A servo's second reduction gear has to turn over a fixed hood that covers the motor's pinion. z is from the underside of its wheel, radii from its 1.5 mm pin.

The hood reaches 3.7 mm out, up to z 1.4. A boss 3.9 mm wide goes on to z 3.4 and is the lower thrust face; the pin stands in it. The upper thrust face is at z 10.1.

Driver: 11 teeth, module 0.3, 20°, 9.6 mm centres, z -0.5 to 2.25. Driven: 36 teeth, module 0.4, 25°, 9.6 mm centres, z 7.7 to 10.0. Addendum 0.9 module, shift +0.3 on pinions, -0.3 on wheels. The driven gear's own pinion, 3.1 mm in radius, starts at z 2.3 on the same centres.

It passes on 70 mN m at stall and turns at 540 rpm on 4.8 V. Damp air to 55 °C, greased; 300,000 a year.

The gear becomes a hat. Its 53-tooth wheel is the brim, 1.8 mm thick, and passes the neighbour's pinion 0.5 mm clear. An 8.4 mm hollow clears the hood by about 0.5 mm, and its crown runs on the boss. A 6 mm shank carries the 12-tooth pinion up to its mate.

Drive comes in low and leaves high, which tries to tip the gear. The bore is therefore as long as the height above the boss allows, 6.5 mm on a 1.5 mm pin, at 1.54 mm diameter.

The pinion's teeth carry 70 / 2.4 = 29 N on a 2.3 mm face. That is too much for plain damp nylon, so the gear is PA6-GF30.

It is injection moulded with both sets of teeth and the bore in one half of the tool, and the hollow on a core from the other. The hat's wall and crown are 1 mm, with 0.3 mm radii in the inside corners.

The part in build123d (millimetres):

```python
"""Second gear."""

import math
from build123d import *

ON = (Align.CENTER, Align.CENTER, Align.MIN)
UNDER = (Align.CENTER, Align.CENTER, Align.MAX)
SHORT_DRAFT = 1.0
ROOT_R = 0.3
LEAD_IN = 0.25
STAGE_2 = (0.3, 11, 53, 20)
STAGE_3 = (0.4, 12, 36, 25)
ADDENDUM, DEDENDUM = 0.9, 1.15  # x module: short teeth, whose tips keep a land
SHIFT = 0.3  # plus on pinions, minus on wheels
BACKLASH = 0.04  # x module, off each tooth
ROOT_ROUND = 0.27  # x module, the depth of the rounded root
WHEEL_GAP = 0.5
FACE_1, FACE_2, FACE_3, FACE_4 = 1.0, 1.8, 2.3, 4.9
GEAR_1_Z = 24.0  # this and the heights below are from the base of the servo's case; the part is drawn from the underside of its wheel, at GEAR_2_Z
GEAR_2_Z = GEAR_1_Z + FACE_1 + WHEEL_GAP
GEAR_3_Z = GEAR_2_Z + FACE_2 + WHEEL_GAP
OUTPUT_Z = GEAR_3_Z
WHEEL_3_Z = OUTPUT_Z + FACE_4 + WHEEL_GAP
TRAIN_TOP = WHEEL_3_Z + FACE_3
GEAR_BORE = 1.54
HAT_BORE, HAT_WALL, HAT_Z, SHANK_D = 8.4, 1.0, 29.0, 6.0


def slope(degrees):
    return math.tan(math.radians(degrees))


def post(d, height, angle=SHORT_DRAFT, mode=Mode.ADD):
    """A drafted boss or hole, d across at its root; it hangs down if the height is negative."""
    tip = d / 2 - abs(height) * slope(angle)
    if height > 0:
        Cone(d / 2, tip, height, align=ON, mode=mode)
    else:
        Cone(tip, d / 2, -height, align=UNDER, mode=mode)


def lead_in(d, down=True, size=LEAD_IN):
    """A chamfer at the mouth of a hole that runs down, or up, from here."""
    if down:
        Cone(d / 2 - size, d / 2 + size, 2 * size, align=UNDER, mode=Mode.SUBTRACT)
    else:
        Cone(d / 2 + size, d / 2 - size, 2 * size, align=ON, mode=Mode.SUBTRACT)


def rims(builder, z, *diameters):
    """The circles at height z that have about these diameters."""
    return [e for e in builder.edges().filter_by(GeomType.CIRCLE) if e.is_closed and abs(e.arc_center.Z - z) < 0.01 and any(abs(2 * e.radius - d) < 0.3 for d in diameters)]


def polar(r, angle):
    return r * math.cos(angle), r * math.sin(angle)


def teeth(module, count, pressure_angle, shift, z, backlash=BACKLASH, dedendum=DEDENDUM):
    """An involute spur gear's section at height z, with a tooth on +x."""
    alpha = math.radians(pressure_angle)
    pitch_r = module * count / 2
    base_r, tip_r, root_r = pitch_r * math.cos(alpha), pitch_r + module * (ADDENDUM + shift), pitch_r - module * (dedendum - shift)
    foot_r = root_r + ROOT_ROUND * module
    start_r = max(base_r, foot_r)

    def half(r):
        roll = math.acos(min(base_r / r, 1))
        return (math.pi / 2 + 2 * shift * math.tan(alpha) - backlash) / count + math.tan(alpha) - alpha - math.tan(roll) + roll

    radii = [start_r + (tip_r - start_r) * f for f in (0, 0.2, 0.55, 1)]
    step = 2 * math.pi / count
    with BuildLine(mode=Mode.PRIVATE) as tooth:
        for side in (-1, 1):
            Spline(*(polar(r, side * half(r)) for r in radii))
            if foot_r < base_r:
                Line(polar(foot_r, side * half(base_r)), polar(base_r, side * half(base_r)))
        ThreePointArc(polar(tip_r, -half(tip_r)), (tip_r, 0), polar(tip_r, half(tip_r)))
        ThreePointArc(polar(foot_r, half(start_r)), polar(root_r, step / 2), polar(foot_r, step - half(start_r)))
    section = Face(Wire([Pos(0, 0, z) * Rot(Z=k * 360 / count) * edge for k in range(count) for edge in tooth.edges()]))
    return section if section.normal_at().Z > 0 else -section


def pinion_teeth(stage, z=0, **form):
    return teeth(stage[0], stage[1], stage[3], SHIFT, z, **form)


def wheel_teeth(stage, z=0, **form):
    return teeth(stage[0], stage[2], stage[3], -SHIFT, z, **form)


def pin_bore(z0, z1):
    """A compound gear's running bore, with a lead-in at its lower end."""
    with Locations((0, 0, z0)):
        Cylinder(GEAR_BORE / 2, z1 - z0, align=ON, mode=Mode.SUBTRACT)
        lead_in(GEAR_BORE, down=False, size=0.15)


crown, pinion_z, height = HAT_Z - GEAR_2_Z, WHEEL_3_Z - WHEEL_GAP - GEAR_2_Z, TRAIN_TOP - GEAR_2_Z
with BuildPart() as gear:
    extrude(wheel_teeth(STAGE_2), amount=FACE_2)
    with Locations((0, 0, FACE_2)):
        post(HAT_BORE + 2 * HAT_WALL, crown + HAT_WALL - FACE_2)
    fillet(gear.faces().sort_by(Axis.Z)[-1].edges(), HAT_WALL / 2)
    with Locations((0, 0, crown + HAT_WALL)):
        post(SHANK_D, pinion_z - crown - HAT_WALL)
    fillet(rims(gear, crown + HAT_WALL, SHANK_D), ROOT_R)
    extrude(pinion_teeth(STAGE_3, pinion_z), amount=height - pinion_z)
    post(HAT_BORE, crown, mode=Mode.SUBTRACT)
    fillet(rims(gear, crown, HAT_BORE), ROOT_R)
    fillet(rims(gear, FACE_2, HAT_BORE + 2 * HAT_WALL), ROOT_R)
    pin_bore(crown, height)

result = gear.part
```
